- Holds three motor wires against the underside of a quadcopter's arm, so that they can't drop into the propeller.
- The arm is a flat bar 4.6 mm wide. It is cut from 2 mm sheet that may be 0.15 mm over.
- The wires are 0.8 mm thick and lie side by side under the arm, 2.5 mm wide in all.
- Blades pass 8 mm below the arm's underside.
- Fitted from below after the wires are soldered, and taken off again when a motor is changed. No tools.
- Forces are small: the wires' own weight and the shake of the motors. It must not creep along the arm.
- Three on each craft, 3,000 a year.

Fitting without tools, from below, calls for a snap. Nylon PA6 is tough enough for small hooks, and at 3,000 a year a small mould is reasonable. The section is the same along its whole 3 mm, so the mould opens along the arm and the hooks need no slides.

Two 1.2 mm walls grip the arm's sides with 0.08 mm of squeeze in all, which keeps the clip in place. Hooks reach 0.6 mm over the top on each side, with slanted tips that spread the walls on the way up. From ledge to hook there is 2.2 mm, so the hooks still close over sheet that is 0.15 mm thick of size.

Below the arm, two ledges leave a channel 3.3 mm wide and 1.9 mm high for the wires. The floor ends 3.3 mm under the arm, well clear of the blades. How often it can be snapped off and on is to be tested.

CAD program (FreeCAD, mm):

```python
"""Wire clip."""

import math

import FreeCAD as App
import Part
from FreeCAD import Vector

PLATE_T = 2
ARM_W = 4.6
CLIP_L = 3
CLIP_WALL = 1.2
CLIP_HOOK = 0.6
CLIP_DEPTH = 2.1
CLIP_GRIP = 0.04
CLIP_ROOM = 0.2  # between ledge and arm, so that the hooks snap over the thickest sheet


def outline(corners, x=0):
    """A closed outline through corners (y, z, radius), as a face at x."""
    points = [Vector(x, y, z) for y, z, r in corners]
    bends = []  # start, middle and end of each corner
    for i, p in enumerate(points):
        r = corners[i][2]
        if r == 0:
            bends.append((p, p, p))
            continue
        u = (points[i - 1] - p).normalize()
        v = (points[(i + 1) % len(points)] - p).normalize()
        angle = u.getAngle(v) / 2
        setback = r / math.tan(angle)
        middle = p + (u + v).normalize() * (r / math.sin(angle) - r)
        bends.append((p + u * setback, middle, p + v * setback))
    edges = []
    for i, (start, middle, end) in enumerate(bends):
        edges.append(Part.LineSegment(bends[i - 1][2], start).toShape())
        if corners[i][2] > 0:
            edges.append(Part.Arc(start, middle, end).toShape())
    return Part.Face(Part.Wire(edges))


half, floor = ARM_W / 2 - CLIP_GRIP, -CLIP_DEPTH - CLIP_WALL
right = [(half + CLIP_WALL, floor, 1.2), (half + CLIP_WALL, PLATE_T + 1.2, 0.4), (half + 0.2, PLATE_T + 1.2, 0), (half - CLIP_HOOK, PLATE_T + 0.3, 0), (half - CLIP_HOOK, PLATE_T, 0),
         (half, PLATE_T, 0), (half, -CLIP_ROOM, 0), (half - CLIP_HOOK, -CLIP_ROOM, 0), (half - CLIP_HOOK, -CLIP_DEPTH, 0.4)]
clip = outline(right + [(-y, z, r) for y, z, r in reversed(right)], -CLIP_L / 2).extrude(Vector(CLIP_L, 0, 0))

result = clip
Part.show(result)
```
